- Corner post of a wheeled rack for wafer cassettes, which is pushed by hand or lifted by a vehicle.
- Datum: the post's foot, which stands on a welded 56 mm square plate with a caster below it.
- Lower side rail, 45 mm square, and end bar, 45 × 80 mm, are welded on with their tops at 269.3 mm.
- Upper rail and top bar, 45 mm square, are welded on with their tops at 1,159.3 mm.
- A side panel lies on the outer face, held by 4.2 mm tapping screws at 246.8, 694.3 and 1,136.8 mm. Its flange passes over the post at 1,272.4 mm and reaches 45 mm inward.
- Load: about 570 N down, if three posts carry the laden rack, and 300 N sideways at the floor, 305 mm below the lower rail, when a caster meets a sill.
- Dry indoor air. Four a rack, 1,200 a year.

Every neighbour meets the post square, so square tube is the natural stock: 45 mm, to lie flush with the rails and fill the panel's flange. It is mild steel with a 1.5 mm wall, sawn to length, drilled, then welded and painted with the frame.

The sideways knock is the harder load. 300 N × 305 mm is 92 N m; the section modulus, less the rounded corners, is about 3,540 mm³, so the stress is 26 MPa. The downward load hardly counts. The wall is left at 1.5 mm for welding and for the screws' hold.

The length is 1,270 mm. That stops 2.4 mm short of the panel's flange, which covers the open end.

Three 3.3 mm pilot holes go through the outer wall only. The tapping screws cut their own threads there, so no nut is needed inside a closed tube.

The model, in build123d:

```python
"""Rack post, lying along X: its middle is the origin, its foot is at X = -635, and the panel's side faces +Z.
The heights named _Z are taken from the floor, with the rack lifted by HANG."""

from build123d import *

T13 = 12.7
TUBE = 45
TUBE_WALL = 1.5
TUBE_R = 3
HANG = 25
RACK_CASTER_H = 68
FOOT_Z = HANG + RACK_CASTER_H
RACK_POST_Z, RACK_POST_L = FOOT_Z + T13, 1270
LOWER_Z = 375
UPPER_Z = 1265
PANEL_SCREW_Z = (LOWER_Z - TUBE / 2, 800, UPPER_Z - TUBE / 2)
HUNG = (Align.CENTER, Align.CENTER, Align.MAX)
UP = (0, 0, 1)
LEFT = (1, 0, 0)
BACK = (0, 1, 0)


def facing(point, way, x=None):
    """A place at point whose Z points that way."""
    return Plane(point, x_dir=x or (BACK if abs(way[0]) > 0.9 else LEFT), z_dir=way).location


def level(z, spots, way=UP):
    return [facing((x, y, z), way) for x, y in spots]


def holes(d, depth, places, sink=0):
    """Drills the piece being built at each place, against its Z."""
    with Locations(*places):
        Cylinder(d / 2, depth, align=HUNG, mode=Mode.SUBTRACT)
        if sink:
            Cone(d / 2, sink / 2, (sink - d) / 2, align=HUNG, mode=Mode.SUBTRACT)


PILOT = 3.3  # for ST4.2 screws
w = TUBE
h = TUBE
length = RACK_POST_L
d = PILOT
depth = TUBE_WALL
places = level(TUBE / 2, [(z - RACK_POST_Z - RACK_POST_L / 2, 0) for z in PANEL_SCREW_Z])

with BuildPart() as tube:
    with BuildSketch(Plane.YZ):
        RectangleRounded(w, h, TUBE_R)
        RectangleRounded(w - 2 * TUBE_WALL, h - 2 * TUBE_WALL, TUBE_R - TUBE_WALL, mode=Mode.SUBTRACT)
    extrude(amount=length / 2, both=True)
    if places:
        holes(d, depth, places)

result = tube.part
```
